- The running wheel of a tethered rover on rough basalt. It must grip dusty rock and survive knocks.
- Datum: wheel axis and one flat face.
- Grip: 36 steel hooks, each 9 × 3.6 × 1 mm with a 1.4 mm eye near its root, flush with the datum face. Points lie on a 175 mm circle, leaning 40° from the tangent.
- Centring boss: 23.8 mm.
- Backing plate: 120 mm across, against the inner face.
- Four M2.5 screws on a 40 mm circle. They can clamp a wheel up to 11 mm thick.
- The same wheel goes on both sides, datum face inward on the left and outward on the right.
- Loads: 41 N steady, 275 N in a drop, 70 N sideways at the rim.
- Four a year.

The hooks have to be held firmly by something that still gives on a knock. I pour the wheel in two-part polyurethane of 60 Shore D round the hooks, in a milled mould; four a year need no harder tool.

The disc is 171 mm across, so the points stand 2 mm proud. About 5.8 mm of each hook lies in the rim, and resin runs through its eye and locks it.

It is 8 mm thick out to 124 mm diameter, then thins to 7 mm at the rim. Six 34 mm holes on a 108 mm circle take out weight between hub and rim. The rim and these large holes have about 1° of draft so that the disc leaves the mould.

Sixteen 2.9 mm holes lie on the 40 mm circle, though four are used. The disc can so be turned on its hub in steps of 22.5°.

CAD program (build123d, mm):

```python
"""Wheel."""

import functools
from math import cos, radians, sin
from build123d import *

LOW = (Align.CENTER, Align.CENTER, Align.MIN)
M25_CLEAR = 2.9
WHEEL_D = 175  # over the hooks
DISC_D, DISC_T, RIM_T, DISC_FLAT_D = 171, 8, 7, 124
DRAFT = 0.3  # on the diameters of rim and holes: 1 degree
LIGHT_HOLES, LIGHT_D, LIGHT_PCD = 6, 34, 108
BOLT_HOLES, BOLT_PCD, BOLT_PHASE = 16, 40, 7.5
HOOKS, HOOK_ANGLE = 36, 40  # angle to the rock
HOOK_L, HOOK_W, HOOK_T, HOOK_POINT = 9, 3.6, 1, 1
HOOK_EYE_D, HOOK_EYE_AT = 1.4, 2  # the resin runs through it
BOSS_D = 24


def turned(outline):
    """A solid turned about Z from an outline of (diameter, z) corners."""
    with BuildPart() as part:
        with BuildSketch(Plane.XZ):
            with BuildLine():
                Polyline(*[(d / 2, z) for d, z in outline], close=True)
            make_face()
        revolve(axis=Axis.Z)
    return part.part


def hook_places():
    """Each hook in the disc: its outer face passes through the wheel's circle at the point.

    On the ground it points down and to the tail, so that it bites when the robot drives ahead.
    """
    lean = Vector(-cos(radians(HOOK_ANGLE)), sin(radians(HOOK_ANGLE)), 0)
    inward = Vector(-lean.Y, lean.X, 0)
    root = Vector(0, WHEEL_D / 2, HOOK_W / 2) - lean * HOOK_L
    first = Location(Plane(root, x_dir=lean, z_dir=inward))
    return [Rot(0, 0, 360 / HOOKS * k) * first for k in range(HOOKS)]


@functools.cache
def make_hook():
    with BuildPart() as hook:
        with BuildSketch() as blank:
            Rectangle(HOOK_L, HOOK_W, align=(Align.MIN, Align.CENTER))
            chamfer(blank.vertices().group_by(Axis.X)[-1], HOOK_POINT)
            with Locations((HOOK_EYE_AT, 0)):
                Circle(HOOK_EYE_D / 2, mode=Mode.SUBTRACT)
        extrude(amount=HOOK_T)
    return hook.part


with BuildPart() as wheel:
    add(turned([(BOSS_D, 0), (DISC_D, 0), (DISC_D - DRAFT, RIM_T), (DISC_FLAT_D, DISC_T), (BOSS_D + DRAFT, DISC_T)]))
    with PolarLocations(LIGHT_PCD / 2, LIGHT_HOLES, 90):
        Cone(LIGHT_D / 2, (LIGHT_D + DRAFT) / 2, DISC_T, align=LOW, mode=Mode.SUBTRACT)
    with PolarLocations(BOLT_PCD / 2, BOLT_HOLES, BOLT_PHASE):
        Hole(M25_CLEAR / 2)
    with Locations(*hook_places()):
        add(make_hook(), mode=Mode.SUBTRACT)

result = wheel.part
```
